This small piece hangs a compass needle on its pivot. Take heights from the needle's top face. The needle is 0.8 mm thick with a 4 mm hole in a 6.5 mm disc. A glass jewel, 2 mm across and 1 mm thick with a vee 0.5 mm deep in its underside, must sit with its top at +3.6, so that the needle hangs well below the pivot's tip at +3.1. The pivot tapers from 2 mm across at −3.6 to 0.6 mm at +2.4. For carrying, a sleeve of 3.6 mm outside and 2.1 mm bore rises from −1.8 and must push the cap up against the cover glass, whose underside is at +4.9. In use, a jolt must not throw the jewel off its point. It must not disturb the needle's magnetism. 40 a year.

Brass C360 isn't magnetic, turns well at this size and can be soldered to the needle.

The height follows from the jolt. The top is domed to +4.5, so the needle can rise only 0.4 mm before it meets the glass. The jewel's vee is 0.5 mm deep, so the point can't escape from it.

Inside, a 2.1 mm bore runs up to +3.6, where the jewel is cemented against the end. At the cap's mouth the pivot is about 1.5 mm across, so there is some 0.3 mm all round for the needle to tip. Below the needle a skirt 3.95 mm across reaches to −1.5. It centres the cap in its hole, and its end is the face that the lifting sleeve pushes, 0.3 mm away at rest. A 7 mm shoulder, 0.8 mm thick, lies on the needle. Above it the cap narrows to a 3.6 mm waist, which saves weight on the point.

The model, in CadQuery:

```python
"""Needle cap. Its jewel lies well above the needle, which so hangs level."""

import cadquery as cq

GAP = 0.05  # soldered and cemented seats
CAP_D = 4
JEWEL_D = 2
JEWEL_Z = 3.6
CAP_H = 4.5
CAP_SKIRT = 1.5

r, hollow = (CAP_D - GAP) / 2, JEWEL_D / 2 + GAP

result = (
    cq.Workplane("XZ")
    .moveTo(hollow, -CAP_SKIRT)
    .lineTo(r, -CAP_SKIRT)
    .lineTo(r, 0)
    .lineTo(3.5, 0)
    .lineTo(3.5, 0.8)
    .radiusArc((1.8, 2.3), 2)
    .lineTo(2.6, 3)
    .lineTo(2.6, 3.6)
    .radiusArc((0, CAP_H), -4.3)
    .lineTo(0, JEWEL_Z)
    .lineTo(hollow, JEWEL_Z)
    .close()
    .revolve(360, (0, 0), (0, 1))
)
```
